A camera looks down on a treatment couch from a boom. This upright carries the boom beside a cart's pedestal and hides the camera's lead. All heights are from the floor.

- Two fixed spacers, 22 mm across, with M8 threads at 480 and 740 mm, face the upright's side.
- The boom's head is a square sleeve, 25.4 mm inside, from 1,583 to 1,720 mm. Two M4 screws enter it from the rear at 1,648 and 1,672 mm, into a nut bar of 8 x 12 mm inside the upright.
- The 4 mm lead enters the sleeve from the front through a 14 mm hole at 1,697 mm, and leaves below for a hole in the pedestal at 420 mm.
- Load: a knock of 50 N at the boom's tip, 1,928 mm up.
- Make 100 a year.

Square tube keeps the boom from turning without a key, so this is 6061-T6 tube, 25 x 25 x 3 mm, sawn, drilled and anodised. It slides into the sleeve with 0.4 mm of play.

It runs from 450 to 1,688 mm. The top ends just below the lead's 14 mm hole, so the lead drops straight in; the open foot lets it out above the pedestal's hole. The 19 mm inside leaves 11 mm beside the nut bar.

The M8 screws sit inside: 9 mm holes in the wall on the spacers, and 13.5 mm holes opposite, through which heads and key pass. Those holes make the weakest section. At the upper screw the knock gives 50 × 1.19 = 59 N m, on about 1,000 mm³, or 60 MPa.

At 1,238 mm it is too long to tumble, so its ends are deburred by hand.

The model, in build123d:

```python
"""Mast."""

import functools
import math
from collections import namedtuple
from build123d import *

MAST = 25
MAST_Z = (450, 1688)
MAST_HOLDS = (480, 740)
MAST_HEAD_SCREWS = (1648, 1672)
CLEAR = {2.5: 2.9, 3: 3.4, 4: 4.5, 5: 5.5, 6: 6.6, 8: 9, 10: 11}
X, Y, Z = Vector(1, 0, 0), Vector(0, 1, 0), Vector(0, 0, 1)
Bore = namedtuple("Bore", "at along d depth tap thread sink recess ream pitch", defaults=(0, 0, 0, None, False, 0))


def sin(degrees):
    return math.sin(math.radians(degrees))


def cos(degrees):
    return math.cos(math.radians(degrees))


def frame(origin, z_dir=Z, x_dir=None):
    return Location(Plane(origin=origin, z_dir=z_dir, x_dir=x_dir))


def clear(at, along, m, wall, sunk=False, recess=0):
    """A screw's clearance hole: plain, countersunk for ISO 10642 or counterbored for ISO 4762."""
    return Bore(Vector(at), along, CLEAR[m], wall + 1, sink=2.3 * m * sunk, recess=(1.5 * m + 2, recess) if recess else None)


def outline(points, plane=Plane.XY):
    """A face through corners (u, v); a third number rounds that corner."""
    face = Face(Wire.make_polygon([p[:2] for p in points]))
    for p in points:
        if len(p) > 2 and p[2]:
            face = face.fillet_2d(p[2], [face.vertices().sort_by_distance((p[0], p[1], 0))[0]])
    return plane * (face if face.normal_at().Z > 0 else -face)


def half_section(points):
    """The (r, z) outline of a round piece."""
    return outline(points, Plane.XZ)


@functools.cache
def hole_shape(d, depth, tap, thread, sink, recess, *_):
    r = (tap or d) / 2
    mouth = [(recess[0] / 2, 0), (recess[0] / 2, recess[1]), (r, recess[1])] if recess else [(sink / 2, 0), (r, sink / 2 - r)] if sink else [(r, 0)]
    step = [(r, thread), (d / 2, thread)] if tap else []
    return Solid.revolve(half_section([(0, 0), *mouth, *step, (d / 2, depth), (0, depth + 0.3 * d)]), 360, Axis.Z)


def drill(bores):
    """Cuts a list of holes in the part that is being built."""
    for kind in dict.fromkeys(b[2:] for b in bores):
        with Locations(*[frame(b.at, b.along) for b in bores if b[2:] == kind]):
            add(hole_shape(*kind), mode=Mode.SUBTRACT)


TUBE_R = 2  # corners of the aluminium tubes


def make_tube_section(w, h, wall, start, end, start_mitre=0, end_mitre=0, bores=(), r=TUBE_R):
    """Rectangular tube along z; a mitre lifts the cut toward +x."""
    with BuildPart() as tube:
        with BuildSketch(Plane.XY.offset(start - w)):
            RectangleRounded(w, h, r)
            Rectangle(w - 2 * wall, h - 2 * wall, mode=Mode.SUBTRACT)
        extrude(amount=end - start + 2 * w)
        for z, mitre, keep in ((start, start_mitre, Keep.TOP), (end, end_mitre, Keep.BOTTOM)):
            split(bisect_by=Plane((0, 0, z), z_dir=(-sin(mitre), 0, cos(mitre))), keep=keep)
        drill(bores)
    return tube.part


MAST_WALL = 3


def mast_holes():
    return [*[clear((0, -MAST / 2, z), Y, 8, MAST_WALL) for z in MAST_HOLDS], *[Bore(Vector(0, MAST / 2, z), -Y, 13.5, MAST_WALL + 1) for z in MAST_HOLDS],
            *[clear((-MAST / 2, 0, z), X, 4, MAST_WALL) for z in MAST_HEAD_SCREWS]]


result = make_tube_section(MAST, MAST, MAST_WALL, *MAST_Z, bores=mast_holes())
```
